The floor track of a heavy gantry arrives in sections that are joined end to end on site. Design the tie for the outside of each joint.

- It bridges two square tubes, 200 x 200 with 8 mm walls, whose outer faces are flush.
- Each tube has two tapped M8 holes, 45 mm from its end, 95 and 175 mm above the floor.
- Dowels already align the ends, and feet near the joint take drive and stop forces to the floor. The tie keeps the joint drawn together.
- A guard sheet begins 207 mm above the floor. A foot cover comes within 85 mm of the joint.
- The guard above stands 23 mm out from the tubes; screw heads must not pass it.
- Fitters work from outside only.
- Seven joints with two sides each, 50 tracks a year: 700 pieces.

With access from one side only, a flat plate and four screws are enough. It is laser cut from S235, 160 x 130 mm with 4 mm corners, and needs no machining.

The length leaves 5 mm to the nearest foot cover. Centred on the holes, the plate ends 200 mm above the floor, 7 mm under the guard.

The holes are 9 mm for M8, on 90 x 80 mm. Their play takes up small errors between two separately drilled tubes, so the dowels alone decide the alignment. At 12 mm thick, the plate lets an M8 x 20 screw reach exactly through the 8 mm wall. That gives one diameter of thread. Plate and screw head together stand 20 mm out, inside the guard's 23 mm.

The model, in CadQuery:

```python
"""Splice plate, drawn lying flat: x runs along the track, y is up, and z = 0 bears on the tubes. The origin is at the joint, 135 mm above the floor."""

import cadquery as cq

CLEAR = {3: 3.4, 4: 4.5, 5: 5.5, 6: 6.6, 8: 9, 10: 11, 12: 13.5, 16: 17.5, 20: 22}
SPLICE_L = 160
SPLICE_H = 130
SPLICE_T = 12

result = (
    cq.Workplane("XY")
    .box(SPLICE_L, SPLICE_H, SPLICE_T, centered=(True, True, False))
    .edges("|Z")
    .fillet(4)
    .faces(">Z")
    .workplane(origin=(0, 0, SPLICE_T))
    .rarray(90, 80, 2, 2)
    .hole(CLEAR[8])
)
```
